Four of these posts join the two decks of a small racing quadcopter and hold them 20 mm apart. Take the lower deck's top face as datum.

An M2 screw comes up 3.7 mm into the post from below, and another comes down up to 4.2 mm from above. Each front post also passes through a 4.1 mm bore in a printed nosepiece, from 16.5 to 19.7 mm up. A side knock on the antenna gives a rear post up to 18 N of pull and 5.4 N sideways at its top. The posts are held by hand while the screws are driven, and the upper screws are undone whenever the craft is opened. We need 1,200 a year.

A round post suits bar turning, and 6061-T6 turns and taps well. At 3.8 mm across it has 0.15 mm of play a side in the nosepiece's bore and keeps 0.9 mm of wall round the M2 thread.

As the worst case I take the sideways 5.4 N on a free post: 5.4 x 20 = 108 N mm at the foot. The hollow section there has a modulus of 5 mm³, so the stress is about 22 MPa, and the 18 N pull adds about 2. That is a tenth of the yield.

Each end is drilled 7 mm deep and tapped for 5.5 mm. The screws never reach the end of the thread, the tap has room to run out, and 6 mm in the middle stays solid. A diamond knurl over the whole length gives fingers a grip without a second operation for flats. The ends have 0.2 mm chamfers.

The part in CadQuery (millimetres):

```python
"""Standoff."""

import cadquery as cq

M2 = 2
M2_PITCH = 0.4
STANDOFF_D, STANDOFF_L, STANDOFF_CHAMFER = 3.8, 20, 0.2
STANDOFF_THREAD, STANDOFF_DRILL = 5.5, 7

post = (
    cq.Workplane("XY")
    .circle(STANDOFF_D / 2)
    .extrude(STANDOFF_L)  # diamond knurl from end to end
    .edges("%CIRCLE")
    .chamfer(STANDOFF_CHAMFER)
)
for end in ("<Z", ">Z"):
    post = (
        post.faces(end)
        .workplane(origin=(0, 0, 0))
        .cboreHole(M2 - M2_PITCH, M2, STANDOFF_THREAD, depth=STANDOFF_DRILL)
    )

result = post
```
